Switchgear doors hang one above the other, with a narrow cover strip between them. Behind each strip, this part carries the door above and guides the door below.

- Datum: hinge line (x, y), strip's mid-height (z); y rearward; mm.
- It is fixed to a steel post: flat face at y 21, from x -10.6 to 13.4, where the post's bend begins.
- A 6 mm grooved pin, pressed into this part, goes up into one door and another down into the next, both on the hinge line. The doors turn on them with 6.4 mm holes.
- The upper door's lower edge is at z 23.7, and it rests on this part. The lower door's top is at z -23.7 and needs about 2 of play.
- The strip's sheet ends at y -8. Its screw, with an 8 mm shoulder, runs to the post at x 4.4, z 0.
- Heaviest door: 0.554 × 1.02 × 0.002 × 7850 = 8.9 kg of sheet, about 15 kg with instruments, so 147 N.
- 2600 a year.

One U-shaped bracket can serve two doors: its back lies on the post and each leg holds a pin. It is laser cut from 3 mm S235, folded and welded on. The two 6 mm pin holes are laser cut with the outline. They need no reaming in line after welding: each pin serves a different door, whose hole leaves it 0.4 mm of play, and the pins' grooves grip in a plain hole.

- **Height:** 45 mm, set 1 mm above the strip's middle. The upper leg's top is at z 23.5, where the door comes to rest. The lower leg ends at z -21.5 and leaves 2.2 mm over the door below.
- **Depth:** the legs reach 7 mm past the hinge line, 1 mm short of the strip's sheet.
- **Strength:** the legs are 22 mm wide. The door's weight acts 18 mm from the back: 147 × 18/(22 × 3²/6) = 80 MPa, about a third of yield.
- **Screw notch:** 9 mm wide and open at the side. A closed hole there would leave only 2 mm of edge.

The part in build123d (millimetres):

```python
"""Hinge bracket."""

from math import atan2, cos, degrees, radians, sin
from build123d import *

SECTION_W = 558.8
HALF_W = SECTION_W / 2
FRONT_Y = 31
FRAME_T = 3
POST_HOLE = 15  # from a frame's outer face
POST_X = HALF_W - POST_HOLE
CLEAR_8 = 9
HINGE_X, HINGE_Y, HINGE_PIN_D, HINGE_H, HINGE_W = 260, 10, 6, 47, 22
HINGE_PLAY = 2


def polar(centre, radius, angle):
    return centre[0] + radius * cos(radians(angle)), centre[1] + radius * sin(radians(angle))


def bearing(a, b):
    return degrees(atan2(b[1] - a[1], b[0] - a[0]))


CUT = Mode.SUBTRACT


def front(y=0):
    """Sketch in (x, z); extrudes toward the operator."""
    return Plane.XZ.offset(-y)


def contour(points, mode=Mode.ADD):
    """A closed outline; a third number rounds that corner."""
    corners = [p[:2] for p in points]
    area = sum(a[0] * b[1] - a[1] * b[0] for a, b in zip(corners, corners[1:] + corners[:1]))
    face = Face(Wire.make_polygon(corners if area > 0 else corners[::-1]))
    for u, v, radius in (p for p in points if len(p) == 3):
        face = face.fillet_2d(radius, [face.vertices().sort_by_distance((u, v, 0))[0]])
    add(face, mode=mode)


def folded(points, t, radius=None):
    """The section of sheet of thickness t, bent along this centre line; the inside radius is t unless given."""
    radius = radius or t
    ways = [bearing(a, b) for a, b in zip(points, points[1:])]
    left, right = [], []
    for point, before, after in zip(points, ways[:1] + ways, ways + ways[-1:]):
        turn = (after - before + 180) % 360 - 180
        for edge, hand in ((left, 1), (right, -1)):
            corner = polar(point, t / 2 / cos(radians(turn / 2)), before + turn / 2 + 90 * hand)
            edge.append((*corner, radius if turn * hand > 0 else radius + t) if turn else corner)
    contour(left + right[::-1])


def channel(width, depth, t):
    """A U section, its back on the sketch's first axis; a negative depth opens it the other way."""
    u, v = (width - t) / 2, t / 2 if depth > 0 else -t / 2
    folded([(-u, depth), (-u, v), (u, v), (u, depth)], t)


reach = FRONT_Y - HINGE_Y
with BuildPart() as part:  # the origin is on the hinge line
    with BuildSketch(Plane((0, reach, HINGE_PLAY / 2), (0, 0, 1), (1, 0, 0))):
        channel(HINGE_H - HINGE_PLAY, reach + 7, FRAME_T)
    extrude(amount=HINGE_W / 2, both=True)
    Hole(HINGE_PIN_D / 2)
    with BuildSketch(front(reach)), Locations((POST_X - HINGE_X + HINGE_W / 2, 0)):  # open notch for the strip's screw
        SlotCenterToCenter(HINGE_W, CLEAR_8)
    extrude(amount=FRAME_T, mode=CUT)

result = part.part
```
